Lower housing of a split current transformer, hung on a 44 mm cable, indoors to 50 °C. Datum: split plane's middle; x across the cable, y along it.

- Core: a U 60 wide, 25 deep, from z=0 to -41, pressed down by 50 N. Its coil is 61.6 long in y, to z=-59.6; its pins reach z=-66.7 at x=-22.4, y=±20.
- Deck: four barbs, 3.8 wide, at y=±23.6, z=-3.35 to -7, tips at x=±33.
- Head: hinge axis x=37, z=0; two 1.5 pins at y=±10.5 to ±20.5, outer halves ridged to 1.6; latch bar's top edge z=-13.3, inner face x=-34.9, opening 12.
- Two clamps: legs 9 x 3.6 at x=±26.7, y=±34.4 to ±38, teeth at 2.1; lock every 1.05 against 50 N each, freed by hand.
- Lead: 6 mm, cores 2.1, held at x=5 by a bar, underside z=-66.5, on two 2.9 screws at y=±7.5; it leaves downwards.

20,000 a year.

The pawls and the catch have to flex or take snaps, so I mould the base in flame-retardant PA6, as a cup that opens upward. Slides form the four snap windows and the catch.

Ribs cradle the core's lower corners, and thinner ones flank its legs. Four guides give each clamp leg 0.2 mm of play a side. From each guide's roof hangs a pawl 1.4 mm thick with two teeth side by side, 1.05 mm apart in height, for the fine step. A rib behind the pawl stops it being overbent.

The outer hinge knuckles have 1.55 mm holes, so the pins' ridges bite. The catch is 10.6 mm wide, with a ramp above and a flat below.

On the floor, a rib 4.6 mm below the bar squeezes the lead, between bosses with 2.3 mm pilots. Two forks with 1.7 mm throats snap over the cores. The exit slot is 12 x 7 mm, with a rim and a rounded mouth.

The part in build123d (millimetres):

```python
"""Base."""

from functools import cache
from math import cos, radians, sin, tan
from build123d import *

HALF_W, HALF_D, WALL, BEVEL, EDGE_R = 34.4, 34, 2, 3, 0.6
DRAFT, SIDE_DRAFT, RIB_DRAFT = 1, 1.2, 0.6
PLAY = 0.2
REACH = 60  # from the middle to well outside
BASE_H, BASE_KNEE, BASE_FOOT = 75.6, 65.6, (28.6, -73)
RELIEF, RELIEF_SLOPE, RELIEF_R, RELIEF_Z, STEM_W = 0.6, 50, 34, -2, 17.4
CABLE_D = 44
TROUGH_W, TROUGH_H, TROUGH_R, TROUGH_DRAFT = 21, 13, 10, 3
CORE_IN = 23.1
CORE_W = 25
CORE_BUILD = 6.9  # burden and leakage flux make 1.2 T in the top yoke at the rated current and 1.4 T at 120 %
LOWER_R = 1.5
LOWER_H = 41
CORE_OUT = CORE_IN + CORE_BUILD
RIB_T = 1.2
HINGE_X, KNUCKLE_D, BEAD_L, KNUCKLE_L = 37, 4, 41, 5
LEDGE_L, LEDGE_H, LEDGE_SLOPE, LEDGE_LEAN = 53, 2.8, 27, 8
HINGE_PIN_D, HINGE_PIN_L = 1.5, 10  # the head turns on the smooth half
HINGE_HOLE = 1.55
KNUCKLE_Y = (BEAD_L - KNUCKLE_L) / 2
TAB_X = HALF_W + 0.5
CATCH_Z, CATCH_W, CATCH, CATCH_RAMP, LAND = -13, 10.6, 0.8, 7, 0.6
CLAMP_T = 3.6
CLAMP_Y = HALF_D + 2 * PLAY
LEG_W = 9
RAIL = 1.4
LEG_IN = CABLE_D / 2 + PLAY
LEG_X, LEG_FACE = LEG_IN + LEG_W / 2, CLAMP_Y + CLAMP_T
PITCH = 2.1
GUIDE_H, GUIDE_Y, GUIDE_BEVEL = 9.6, 44.2, 2.3
PAWL_Y, PAWL_W, PAWL_T, PAWL_END = LEG_FACE + PLAY, 4.4, 1.4, -14
PAWL_ROOT, PAWL_Z, PAWL_BITE, PAWL_LAND, PAWL_GAP = -1.2, -12, 0.9, 0.2, 1.1
PAWL_TEETH = [(LEG_X - PAWL_W / 2, PAWL_Z), (LEG_X + PAWL_W / 2, PAWL_Z + PITCH / 2)]  # side by side, they click in turn at each half pitch
DECK_T = 1.5
DECK_Z = -0.6
SNAP_Y = 23.6
SNAP_W = 4.4
SNAP_TOP = -3.3
SNAP_H = 4
BOBBIN_L = 2 * (CORE_IN - LOWER_R)
CRADLE_X, CRADLE_Y, CRADLE_T, CRADLE_H = BOBBIN_L / 2 + 0.6, 7.5, 1.6, 4
FLANK_X, FLANK_Y, FLANK_T = CORE_IN + 2, CORE_W / 2 + 1, 0.8
LEAD_CORE_D = 2.1
EXIT_X, EXIT_L, EXIT_W = 20, 12, 7  # the slot that it passes at a slant, with its sleeve on
EXIT_RIM, EXIT_SLOPE, EXIT_R = 1.5, 5, 0.8  # a low rim with a rounded mouth is its bushing
GRIP_X = 5
GRIP_Z = -66.5
GRIP_GAP = 4.6
SCREW_Y = 7.5
SCREW_L = 9.5
SCREW_BOSS_D = 6
SCREW_PILOT = 2.3
SCREW_PILOT_L = 7.6
FORK_X, FORK_Y, FORK_W, FORK_H, FORK_THROAT, FORK_LEAD = -10, 14, 6, 3, 1.7, 15
LOOP_Z = -70
SIDES = (1, -1)
CORNERS = [(sx, sy) for sx in SIDES for sy in SIDES]
STANDING, HANGING = [(Align.CENTER, Align.CENTER, end) for end in (Align.MIN, Align.MAX)]


def lean(height, angle=DRAFT):
    return height * tan(radians(angle))


def outline(points, crown=None, rounds=()):
    """A symmetric face through the points of its right half, closed by an arc through the crown; rounds: (point, radius)."""
    left = [(-x, y) for x, y in points if x]
    with BuildSketch() as face:
        if crown is None:
            Polygon(*points, *left[::-1], align=None)
        else:
            with BuildLine():
                sides = Polyline(*left[::-1], *points)
                ThreePointArc(sides @ 1, (0, crown), sides @ 0)
            make_face()
        for (x, y), radius in rounds:
            fillet([v for v in face.vertices() if abs(abs(v.X) - x) + abs(v.Y - y) < 0.01], radius)
    return face.sketch


def wedge(width, bottom, top=REACH, angle=RIB_DRAFT):
    """A drafted section that is so wide at its bottom and opens upward by the angle."""
    return outline([(width / 2, bottom), (width / 2 + lean(top - bottom, angle), top)])


def prism(section, plane, mode=Mode.ADD, length=2 * REACH):
    """Extrudes a face or a polygon evenly to both sides of a plane."""
    face = Face(Wire.make_polygon(section)) if isinstance(section, list) else section
    return extrude(plane * face, length / 2, both=True, mode=mode)


def front_plane(depth, way):
    """A drafted front face; way is 1 on the head and -1 on the base."""
    return Plane((0, -depth, 0), (1, 0, 0), (0, -cos(radians(DRAFT)), way * sin(radians(DRAFT))))


def bevelled_body(face, depth, way, inset):
    """An outline drawn out between drafted front and back faces with bevelled edges."""
    face = offset(face, -inset, kind=Kind.INTERSECTION, mode=Mode.PRIVATE) if inset else face
    with BuildPart() as body:
        extrude(Plane.XZ * face, REACH, dir=(0, -1, 0))
        split(bisect_by=front_plane(depth - inset, way), keep=Keep.BOTTOM)
        chamfer(body.faces().sort_by(Axis.Y)[0].edges(), BEVEL - inset / 2)
        mirror(about=Plane.XZ)
    return body.part


@cache
def cup(inset=0):
    """The base's outer body, or with an inset its room; it runs on past the split."""
    sides = [(HALF_W + lean(z, SIDE_DRAFT), z) for z in (10, -BASE_KNEE)]
    return bevelled_body(outline([*sides, BASE_FOOT], -BASE_H), HALF_D, -1, inset)


def trough(grow=0):
    floor, top = [(TROUGH_W + lean(z, TROUGH_DRAFT), z) for z in (-TROUGH_H, TROUGH_H)]
    face = outline([floor, top], rounds=[(floor, TROUGH_R)])
    return offset(face, grow, mode=Mode.PRIVATE) if grow else face


def trough_bevels():
    """They break the edges that the cable lies on."""
    bevel = extrude(Plane.XZ.offset(HALF_D - 1) * trough(), 2, dir=(0, -1, -1), mode=Mode.PRIVATE)
    return [bevel, bevel.mirror(Plane.XZ)]


def ledge():
    """The hinge ledges of head and base in one; their outer faces lean back, so the open head lies on the base's side and can't prise the hinge."""
    with BuildPart() as bar:
        with BuildSketch(Plane.YZ.offset(HINGE_X)):
            add(outline([(LEDGE_L / 2, -LEDGE_H), (LEDGE_L / 2 + PLAY, 0), (LEDGE_L / 2, LEDGE_H)]))
        extrude(amount=-BEVEL, taper=-LEDGE_SLOPE)
        prism(outline([(HINGE_X - lean(abs(z), LEDGE_LEAN), z) for z in (-REACH, 0, REACH)]), Plane.XZ, Mode.INTERSECT)
    return bar.part


def on_hinge(diameter, length, ys=(0,)):
    with BuildPart() as rounds, Locations(*[(HINGE_X, y, 0) for y in ys]):
        Cylinder(diameter / 2, length, rotation=(90, 0, 0))
    return rounds.part


def pin_way(side):
    """The drafted bore that a hinge pin turns in; its floor stops the pin, and it runs out as a groove in the ledges."""
    r = (HINGE_PIN_D + PLAY) / 2
    with BuildPart() as way, Locations((HINGE_X, side * (BEAD_L / 2 - HINGE_PIN_L - PLAY), 0)):
        Cone(r, r + lean(REACH, RIB_DRAFT), REACH, rotation=(-90 * side, 0, 0), align=STANDING)
    return way.part


def guide_slot():
    with BuildPart() as slot:
        with BuildSketch(Plane.XY.offset(-GUIDE_H)), Locations((LEG_X, CLAMP_Y + CLAMP_T / 2)):
            Rectangle(LEG_W + 2 * PLAY, CLAMP_T + 2 * PLAY)
        extrude(amount=GUIDE_H, taper=-RIB_DRAFT)
    return slot.part


def at_corners(shape):
    return [Rot(Z=angle) * s for angle in (0, 180) for s in (shape, shape.mirror(Plane.XZ))]


def guide():
    """The guide at the right rear corner, with the pawl that hangs from its roof."""
    x, y, pocket = TROUGH_W - 2 * WALL, HALF_D - 2 * WALL, GUIDE_Y - WALL
    tip = LEG_FACE - PAWL_BITE
    with BuildPart() as block:
        with BuildSketch():
            Polygon((x, y), (HALF_W, y), (HALF_W, GUIDE_Y - GUIDE_BEVEL), (HALF_W - GUIDE_BEVEL, GUIDE_Y), (x, GUIDE_Y), align=None)
        extrude(amount=-GUIDE_H, taper=SIDE_DRAFT)
        fillet(block.faces().sort_by(Axis.Z)[0].edges(), EDGE_R)
        add(guide_slot(), mode=Mode.SUBTRACT)
        for width, start in ((PAWL_W + 2 * PAWL_GAP, LEG_FACE), (LEG_W, PAWL_Y + RAIL)):  # room for the pawl
            with BuildSketch(Plane.XY.offset(-GUIDE_H)), Locations((LEG_X, (start + pocket) / 2)):
                Rectangle(width, pocket - start)
            extrude(amount=GUIDE_H + PAWL_ROOT, taper=RIB_DRAFT, mode=Mode.SUBTRACT)
        with BuildSketch(Plane.XY.offset(-GUIDE_H)), Locations((LEG_X, PAWL_Y + PAWL_T + PAWL_GAP + WALL / 2)):
            Rectangle(RIB_T, WALL)  # a rib stops the lifted pawl before it is overbent
        extrude(amount=GUIDE_H + PAWL_ROOT / 2, taper=-RIB_DRAFT)
        with BuildPart():
            prism([(PAWL_Y, 0), (PAWL_Y, PAWL_END), (PAWL_Y + PAWL_T - PLAY, PAWL_END), (PAWL_Y + PAWL_T, 0)], Plane.YZ)
            for edge, z in PAWL_TEETH:
                tooth = [(PAWL_Y, z), (tip, z), (tip, z + PAWL_LAND), (PAWL_Y, z + PAWL_LAND + PAWL_Y - tip)]
                prism(tooth, Plane.YZ.offset(edge), length=PAWL_W)
            prism(Pos(LEG_X, 0) * wedge(PAWL_W - PLAY, PAWL_END), Plane.XZ, Mode.INTERSECT)
    return block.part


def core_half(height, radius, stock):
    """A U of wound strip with its poles on z = 0; stock is left on them for grinding."""
    with BuildPart() as core:
        with BuildSketch(Plane.XZ):
            RectangleRounded(2 * CORE_OUT, 2 * height, radius + CORE_BUILD)
            RectangleRounded(2 * CORE_IN, 2 * (height - CORE_BUILD), radius, mode=Mode.SUBTRACT)
        extrude(amount=CORE_W / 2, both=True)
        split(bisect_by=Plane.XY.offset(-stock), keep=Keep.TOP)
    return core.part


def make_lower_core(stock=0):
    return core_half(LOWER_H, LOWER_R, stock)


knuckles, screws = (-KNUCKLE_Y, KNUCKLE_Y), [(GRIP_X, s * SCREW_Y) for s in SIDES]
seat = Rot(X=180) * make_lower_core()
with BuildPart() as base:
    add(cup())
    with BuildSketch(front_plane(HALF_D, -1)):  # sunk panels leave a raised disc and stem on each face
        Rectangle(2 * REACH, BASE_H, align=(Align.CENTER, Align.MAX))
        with Locations((0, RELIEF_Z)):
            Circle(RELIEF_R, mode=Mode.SUBTRACT)
        add(wedge(STEM_W - 2 * lean(BASE_H), -BASE_H, 0, DRAFT), mode=Mode.SUBTRACT)
    panels = extrude(amount=-RELIEF, taper=RELIEF_SLOPE, mode=Mode.PRIVATE)
    add([panels, panels.mirror(Plane.XZ), *trough_bevels()], mode=Mode.SUBTRACT)
    add([*at_corners(guide()), ledge()])
    split(bisect_by=Plane.XY, keep=Keep.BOTTOM)
    add(cup(WALL), mode=Mode.SUBTRACT)
    prism(trough(), Plane.XZ, Mode.SUBTRACT)
    with BuildPart():  # cradle and flanking ribs
        for x, y, top, thickness in ((CRADLE_X, CRADLE_Y, CRADLE_H - LOWER_H, CRADLE_T), (FLANK_X, FLANK_Y, DECK_Z - DECK_T, FLANK_T)):
            with BuildSketch(Plane.XY.offset(top)), GridLocations(x + HALF_W, 2 * y, 2, 2):
                Rectangle(HALF_W - x, thickness)
            extrude(amount=-BASE_H, taper=-RIB_DRAFT)
        add(seat, mode=Mode.SUBTRACT)
        add(cup(WALL / 2), mode=Mode.INTERSECT)
    with BuildPart():  # the cord grip's rib and bosses
        with BuildSketch(Plane.XY.offset(GRIP_Z - GRIP_GAP)), Locations((GRIP_X, 0)):
            Rectangle(RIB_T, 2 * SCREW_Y)
        extrude(amount=-SCREW_L, taper=-DRAFT)
        with BuildSketch(Plane.XY.offset(GRIP_Z)), Locations(*screws):
            Circle(SCREW_BOSS_D / 2)
        extrude(amount=-SCREW_L, taper=-DRAFT)
        add(cup(WALL / 2), mode=Mode.INTERSECT)
    with BuildSketch(Plane.XY.offset(GRIP_Z)), Locations(*screws):
        Circle(SCREW_PILOT / 2)
    extrude(amount=-SCREW_PILOT_L, taper=RIB_DRAFT, mode=Mode.SUBTRACT)
    with BuildPart():  # the forks; a core snaps through each throat into a round seat
        with BuildSketch(Plane.XY.offset(LOOP_Z + FORK_H)), Locations(*[(FORK_X, s * FORK_Y) for s in SIDES]):
            Rectangle(RIB_T, FORK_W)
        extrude(amount=-BASE_H, taper=-RIB_DRAFT)
        with BuildSketch(Plane.YZ), Locations(*[(s * FORK_Y, LOOP_Z) for s in SIDES]):
            Circle(LEAD_CORE_D / 2)
            add(wedge(FORK_THROAT, LAND, FORK_H, FORK_LEAD))
        extrude(amount=-REACH, mode=Mode.SUBTRACT)
        add(cup(WALL / 2), mode=Mode.INTERSECT)
    with BuildPart():  # the rim round the lead's exit slopes with the curved bottom, and stays within its crown
        with BuildSketch(Plane.XY.offset(-BASE_H)), Locations((EXIT_X, 0)):
            SlotOverall(EXIT_L + 2 * EXIT_RIM, EXIT_W + 2 * EXIT_RIM)
        extrude(amount=2 * WALL, taper=-DRAFT)
        split(bisect_by=Plane((EXIT_X - EXIT_L / 2 - WALL, 0, -BASE_H), z_dir=(-lean(1, EXIT_SLOPE), 0, 1)), keep=Keep.TOP)
        add(cup(WALL / 2), mode=Mode.SUBTRACT)
    with BuildSketch(Plane.XY.offset(GRIP_Z)), Locations((EXIT_X, 0)):  # lead exit
        SlotOverall(EXIT_L, EXIT_W)
    extrude(amount=-REACH, mode=Mode.SUBTRACT)
    fillet(base.edges(Select.NEW), EXIT_R)
    with Locations(*[(sx * HALF_W, sy * SNAP_Y, SNAP_TOP - SNAP_H / 2) for sx, sy in CORNERS]):
        Box(3 * WALL, SNAP_W, SNAP_H, mode=Mode.SUBTRACT)
    root, tip = WALL / 2 - HALF_W, -TAB_X - CATCH
    prism([(root, CATCH_Z), (tip, CATCH_Z), (tip, CATCH_Z + LAND), (root, CATCH_Z + CATCH_RAMP)], Plane.XZ, length=CATCH_W)
    add([on_hinge(KNUCKLE_D + 2 * PLAY, BEAD_L - 2 * KNUCKLE_L), *map(pin_way, SIDES)], mode=Mode.SUBTRACT)
    add(on_hinge(KNUCKLE_D, KNUCKLE_L, knuckles))
    add(on_hinge(HINGE_HOLE, KNUCKLE_L, knuckles), mode=Mode.SUBTRACT)

result = base.part
```
